- What it does: passes a finger's press to a small switch inside a window cleaning robot.
- Heights are from the upper end of the switch's stem, on its axis.
- The stem is round, 3.5 mm, and reaches up from below. It is the only thing that carries the button. It needs 1.6 N and moves 0.25 mm.
- A fixed ring surrounds the button: bore 19.3 at the top, and 21 below a ledge that slopes from −0.3 down to −0.7.
- The surface around it lies at +2.5, and the button should end level with it.
- The button must not come out of the ring from outside, and must not jam when pressed off centre.
- Splash water, cleaner and wet fingers.
- Yearly need: 30,000.

The switch moves only 0.25 mm, so the button has to slide freely and sit on the stem without play. Acetal does both: it has low friction against the ring, and it is springy enough for a hole of 3.47 to grip the 3.5 mm stem. That hole is 3 deep, in a hub 6 across.

The button is 19 mm wide and tapers slightly upward, which leaves at least 0.15 mm to the ring on each side. At its foot a rim of 20.2 lies under the ring's ledge, with 0.7 mm of air, so it never touches in use but stops the button from being pulled out.

The top is level with its surroundings at +2.5 and dished by 0.9 mm, which leads the finger to the middle and away from an off-centre press. The underside is hollow round the hub. This leaves a roof 1.6 thick at the centre and avoids a thick disc that would sink as it cools.

CAD program (CadQuery, mm):

```python
"""Start button."""

import cadquery as cq

DRAFT = 1  # degrees, on moulded walls
BOARD_T = 1.6
CAP_TOP = 75
BUTTON_D = 19
BUTTON_BOARD_Z = 57.9
TACT_H = 13

high = CAP_TOP - BUTTON_BOARD_Z - BOARD_T - TACT_H
base = cq.Workplane("XY", origin=(0, 0, -3))

button = base.circle(BUTTON_D / 2).extrude(high + 3, taper=DRAFT)
button = button.union(
    base.circle((BUTTON_D + 1.2) / 2).extrude(1.8, taper=DRAFT)
)  # captive under the light ring
button = button.cut(
    cq.Workplane("XZ", origin=(0, 0, high + 44.1)).sphere(45)
)  # dished for the finger
button = button.cut(base.circle((BUTTON_D - 3) / 2).extrude(3, taper=DRAFT))
button = button.union(cq.Workplane("YX").circle(6 / 2).extrude(3, taper=DRAFT))
button = button.cut(base.circle(3.47 / 2).extrude(3))  # grips the switch's stem

result = button
```
